A floor scrubber's rear castors are lower than its chassis, so each needs a seat to bridge the gap.

Requirements, measured from the middle of the castor plate's top face:

- The castor plate is 85 mm wide, 100 mm long fore and aft and 3 mm thick. Its four M8 bolts are on 60 × 80 mm and enter from below; their nuts must be reached with a spanner.
- The chassis's flat underside lies 58 mm higher, and the seat is welded to it. A slot for the pedals runs through it fore and aft; its edge is 50 mm inboard of the left castor's middle, but only 20 mm inboard of the right one's.
- The chassis's side wall stands 46 mm outboard.
- A hard step on a pedal can put 2 kN upward through one castor, whose wheel trails its swivel by 38 mm.
- Floors are wet. 3,000 are needed a year, two for each machine.

A U of 4 mm S235 bridges the 58 mm with two bends, and its open sides let a spanner in to the nuts. It is laser-cut, bent and coated after welding.

The base is 124 mm long, so the legs stand close to the castor plate's ends: 10 mm from the plate's edge to the middle of each leg. The wheel's trail can put 2 kN × 98 / 120 = 1.63 kN on one leg. The castor's 3 mm plate is too thin to keep the base flat, so the lever is taken from the leg to the bolts, 20 mm: 1,630 N × 20 mm = 33 N·m. Two 9 mm holes leave a section of 66 × 4 mm there, which gives about 185 MPa with no help from the plate. Farther in the moment grows, but the plate shares it: at the swivel's rim, 23 mm from the middle, it is 1,630 N × 37 mm = 60 N·m, of which the base takes 4³ / (4³ + 3³) = 70%, or about 190 MPa on its full 84 mm. S235 yields at 235 MPa, so a thicker base or a gusset isn't needed.

The 84 mm width leaves 4 mm to the chassis's side. On the right, the inboard 22 mm of each leg lie under the chassis's slot, so that seat is welded along 62 mm only. The load presses the legs against the chassis, at 1,630 N / (62 × 4 mm²) = 7 MPa on average. When the wheel trails inboard, though, the load lies 18 mm past the slot's edge and 49 mm from the weld's middle, and tips the legs. Even 1,630 N on one leg there would add only 1,630 N × 49 mm = 80 N·m, or 31 MPa on 62 × 4 mm: up to 38 MPa of pressure at the slot's edge and about 25 MPa of pull at the outboard end. A fillet weld carries that, so 62 mm is enough. The holes are 9 mm for M8, on the castor's own pattern.

CAD program (OpenSCAD, mm):

```openscad
// Caster seat.

$fn = 96;

TANK_FLOOR = 190;
CHASSIS_T = 4;
CASTER_H = 128;
CASTER_HOLES = [60, 80];
CASTER_SEAT = [90, 124];

SIDES = [1, -1];

t = CHASSIS_T;
w = CASTER_SEAT[0];
l = CASTER_SEAT[1];
top = TANK_FLOOR - CHASSIS_T - CASTER_H;
eps = 0.01;

// An upright section, inset from the seat's outside, with its bottom corners rounded.
module trough(inset, r, top) {
    hull() {
        for (y = SIDES)
            translate([y * (l / 2 - inset - r), inset + r])
                circle(r);
        translate([inset - l / 2, top - 1])
            square([l - 2 * inset, 1]);
    }
}

// The section of the bent sheet: t inside each bend.
module strip() {
    difference() {
        trough(0, 2 * t, top);
        trough(t, t, top + eps);
    }
}

module bracket() {
    difference() {
        translate([3 - w / 2, 0, 0])
            rotate([90, 0, 90])
                linear_extrude(w - 6)
                    strip();
        for (x = SIDES, y = SIDES)
            translate([x * CASTER_HOLES[0] / 2, y * CASTER_HOLES[1] / 2, -1])
                cylinder(d = 9, h = t + 2);
    }
}

bracket();
```
